Compressed air at 7.5 bar, about 8 l/s, climbs the side of a robot's elbow through this line, from a hose below to a valve block on top. Take the bottom of the valve block's fitting as origin, with x forward, y left and z up: that fitting faces +y and takes 14 mm of a 10 mm pipe; the hose union, also 14 mm deep for a 10 mm pipe, sits on the lower end at (−44.5, −2, −358) and points back along −x, slightly up. A clamp for 10 mm pipe holds the line at (0, 19, −267), leaning 7.4° inwards towards the bottom. The arm moves fast among hot chips and wash water, and 1,500 lines a year are wanted.

A rigid pipe stays put on a fast arm with a single clamp, and stainless steel withstands chips and water. It is 304 tube, 10 × 1.5 mm. The pressure needs almost no wall, 0.75 × 7 / (2 × 1.5) = 1.8 MPa; the thickness is there for cutting-ring fittings and knocks.

If the 8 l/s are free air, they shrink to about 0.94 l/s under pressure and flow through the 7 mm bore at some 24 m/s.

Three bends of 20 mm radius lead the line out of the fitting and down, slightly forward below the clamp, then back to the hose. The long leg leans so that it passes straight through the clamp. About 31 mm stay straight at the top and 32 mm at the bottom, so the 14 mm that each fitting grips is never on a bend.

The nuts set the length of the straight ends. A cutting-ring fitting needs a straight end of twice its nut's length, here 2 × 15.5 = 31 mm; two bends of 22 mm radius would miss that by 2 mm at the top and by 11 mm at the bottom. A radius of 20 mm is enough for the top, but alone it would leave only 22 mm at the bottom. So the line turns 12° forward, 30 mm below the clamp's middle, which makes the lowest leg long enough and leaves the hose union in its place.

CAD program (OpenSCAD, mm):

```openscad
/*
Air pipe.

The brief's origin, the bottom of the bore in the valve block's fitting, lies at (244.5, 102, 132) here; the axes point the same ways.
*/

$fn = 96;

BRACKET_SHEET = 5;
HANGER_X = 226;
PAD_Z = 109;
MANIFOLD_Y = 49;
MANIFOLD = [152, 90, 40];
MANIFOLD_Z = PAD_Z + BRACKET_SHEET;
PIPE_CLAMP = [37, 30, 13.5];
PIPE_X = HANGER_X + BRACKET_SHEET + PIPE_CLAMP[2];
PORT_Z = 18;
PIPE_D = 10;
PIPE_WALL = 1.5;
PIPE_BEND = 20;
PIPE_Z = MANIFOLD_Z + PORT_Z;
FITTING_H = 22;
FITTING_GRIP = 14;
// Below the clamp the pipe steps forward, which leaves a straight end for the union's nut
PIPE = [
    [PIPE_X, MANIFOLD_Y + MANIFOLD[1] / 2 + FITTING_H - FITTING_GRIP, PIPE_Z],
    [PIPE_X, 156, PIPE_Z],
    [PIPE_X, 117, -167],
    [PIPE_X + 15.5, 111, -240],
    [200, 100, -226]
];

function unit(v) = v / norm(v);

// Direction of the straight run that leaves corner i
function run(i) = unit(PIPE[i + 1] - PIPE[i]);

// Carries n, square to direction u, round to direction v without twist
function turn(n, u, v) = n - (n * v) / (1 + u * v) * (u + v);

// Reference normal of run i; the first run goes along y
function normal(i) = i == 0 ? [1, 0, 0] : turn(normal(i - 1), run(i - 1), run(i));

// Stations [centre, direction, normal] round the bend at corner i
function bend(i) =
    let (
        u = run(i - 1),
        v = run(i),
        n = normal(i - 1),
        angle = acos(u * v),
        inward = unit(v - (u * v) * u),
        start = PIPE[i] - PIPE_BEND * tan(angle / 2) * u,
        steps = ceil(angle / 360 * $fn)
    )
    [for (k = [0 : steps])
        let (a = angle * k / steps, t = cos(a) * u + sin(a) * inward)
        [start + PIPE_BEND * (sin(a) * u + (1 - cos(a)) * inward), t, turn(n, u, t)]];

// Circle of radius r square to the pipe at station s
function ring(s, r) =
    let (side = cross(s[1], s[2]))
    [for (j = [0 : $fn - 1])
        let (a = 360 * j / $fn)
        s[0] + r * (cos(a) * s[2] + sin(a) * side)];

module pipe() {
    last = len(PIPE) - 1;
    way = concat(
        [[PIPE[0], run(0), normal(0)]],
        [for (i = [1 : last - 1]) each bend(i)],
        [[PIPE[last], run(last - 1), normal(last - 1)]]
    );
    // Out along the outside, back through the bore
    rings = concat(
        [for (s = way) ring(s, PIPE_D / 2)],
        [for (i = [len(way) - 1 : -1 : 0]) ring(way[i], PIPE_D / 2 - PIPE_WALL)]
    );
    count = len(rings);
    polyhedron(
        points = [for (r = rings) each r],
        faces = [for (k = [0 : count - 1], j = [0 : $fn - 1])
            let (a = k * $fn, b = (k + 1) % count * $fn, next = (j + 1) % $fn)
            [a + j, b + j, b + next, a + next]],
        convexity = 6
    );
}

pipe();
```
